Inside a tracked robot's sheet hull, this cross wall keeps the side walls from being twisted by the track drives. The hull is 854 mm wide inside, with 4 mm bend radii along the floor. The wall stands 96 mm behind the drives' axis; a nose plate braces the hull 106 mm ahead of it. Each track pulls rearward with 3.9 kN at a point 165 mm outside the side wall. A battery in its cradle starts 51 mm behind, cables cross 280 mm above the floor, and 230 m³/h of cooling air must pass from battery to motors. The robot is built 20 times a year.

The pull twists each wall with 3.9 × 0.165 = 0.64 kN m. Nose and bulkhead are 202 mm apart, so the bulkhead is squeezed from both ends with about 3.2 kN.

A 2 mm sheet of S235 is enough if it can't buckle. It stands 266 mm high, and a 25 mm lip bent along its top stiffens the free edge. The top stays about 14 mm under the cables, and the lip ends well short of the battery.

Three 170 mm holes let the air through at about 1 m/s. At a hole's middle 94 mm of sheet height is left, or 188 mm², which carries the squeeze at 17 MPa even without the lip. The lower corners are cut off by 8 mm to clear the hull's bends. All of it is one laser-cut blank with one bend, welded in along floor and walls.

CAD program (build123d, mm):

```python
"""Hull bulkhead, where it stands in the robot: x runs rearward, with the drives' axis at x = -650; y = 0 is the hull's middle; z runs up from the ground, with the hull's floor at z = 236."""

import math
from build123d import *

BEND_R = {1.5: 2, 2: 2.5, 3: 4, 4: 5}  # inside radius for each sheet thickness
MAST_ARM_Z = 362
HULL_T = 3
HULL_Y = 430
HULL_Z0 = 233
BULKHEAD_X, BULKHEAD_Z, BULKHEAD_T, BULKHEAD_LIP = -554, 500, 2, 25
X = Vector(1, 0, 0)


def sides(ring):
    return list(zip(ring, [*ring[1:], ring[0]]))


def drilled(part, holes):
    """The part with holes (mouth, way in, d, depth)."""
    with BuildPart() as result:
        add(part)
        for mouth, way, d, depth in holes:
            with BuildSketch(Plane(Vector(mouth), z_dir=way)):
                Circle(d / 2)
            extrude(amount=depth, mode=Mode.SUBTRACT)
    return result.part


def normal(ring):
    return sum((a.cross(b) for a, b in sides(ring)), Vector()).normalized()


def set_back(ring, on, way, depth):
    """What is left of a facet beyond a line that lies so deep from one of its sides."""
    kept = []
    for a, b in sides(ring):
        da, db = (a - on).dot(way) - depth, (b - on).dot(way) - depth
        kept += [a] * (da >= 0) + ([a + (b - a) * (da / (da - db))] if da * db < 0 else [])
    return kept


def folded(facets, t, outward):
    """Sheet on flat facets, on the side that outward shows for the first; a facet is bent from the earlier one whose side it shares."""
    rings, bends, r = [[Vector(p) for p in facet] for facet in facets], [], BEND_R[t]
    if normal(rings[0]).dot(outward) < 0:
        rings[0].reverse()
    for k, ring in enumerate(rings[1:], 1):
        j, a, b = next((j, a, b) for j in range(k) for a, b in sides(rings[j]) if a in ring and b in ring)
        if (a, b) in sides(ring):
            ring.reverse()
        bends.append((j, k, a, (b - a).normalized()))
    normals, zones = [normal(ring) for ring in rings], []
    for j, k, a, along in bends:
        angle, convex = normals[j].get_angle(normals[k]), normals[j].cross(normals[k]).dot(along) > 0
        depth, ways = (r if convex else r + t) * math.tan(math.radians(angle / 2)), (normals[j].cross(along), along.cross(normals[k]))
        rings[j], rings[k] = set_back(rings[j], a, ways[0], depth), set_back(rings[k], a, ways[1], depth)
        zones.append((angle, convex, depth, ways))
    with BuildPart() as part:
        for (j, k, a, along), (angle, convex, depth, ways) in zip(bends, zones):
            spans = [[(p - a).dot(along) for p in rings[i] if abs((p - a).dot(way) - depth) < 1e-5] for i, way in zip((j, k), ways)]
            start, end = (a + ways[0] * depth + along * s for s in (max(map(min, spans)), min(map(max, spans))))
            section = Face(Wire.make_polygon([start, end, end + normals[j] * t, start + normals[j] * t]))
            revolve(section, Axis(start - normals[j] * r, along) if convex else Axis(start + normals[j] * (r + t), -along), angle)
        for ring, n in zip(rings, normals):
            extrude(Face(Wire.make_polygon(ring)), amount=t, dir=n)
    return part.part


def across(stations):
    """The facets of a sheet that is bent across the robot, from stations (x, half width, z)."""
    return [[(x0, -y0, z0), (x0, y0, z0), (x1, y1, z1), (x1, -y1, z1)] for (x0, y0, z0), (x1, y1, z1) in zip(stations, stations[1:])]


FLOOR_Z = HULL_Z0 + HULL_T

x, y = BULKHEAD_X, HULL_Y - HULL_T
web = [(x, *p) for p in ((8 - y, FLOOR_Z), (y - 8, FLOOR_Z), (y, FLOOR_Z + 8), (y, BULKHEAD_Z), (-y, BULKHEAD_Z), (-y, FLOOR_Z + 8))]
sheet = folded([web, *across([(x, y, BULKHEAD_Z), (x + BULKHEAD_LIP, y, BULKHEAD_Z)])], BULKHEAD_T, -X)

result = drilled(sheet, [((x, k * 260, MAST_ARM_Z), -X, 170, BULKHEAD_T) for k in (-1, 0, 1)])
```
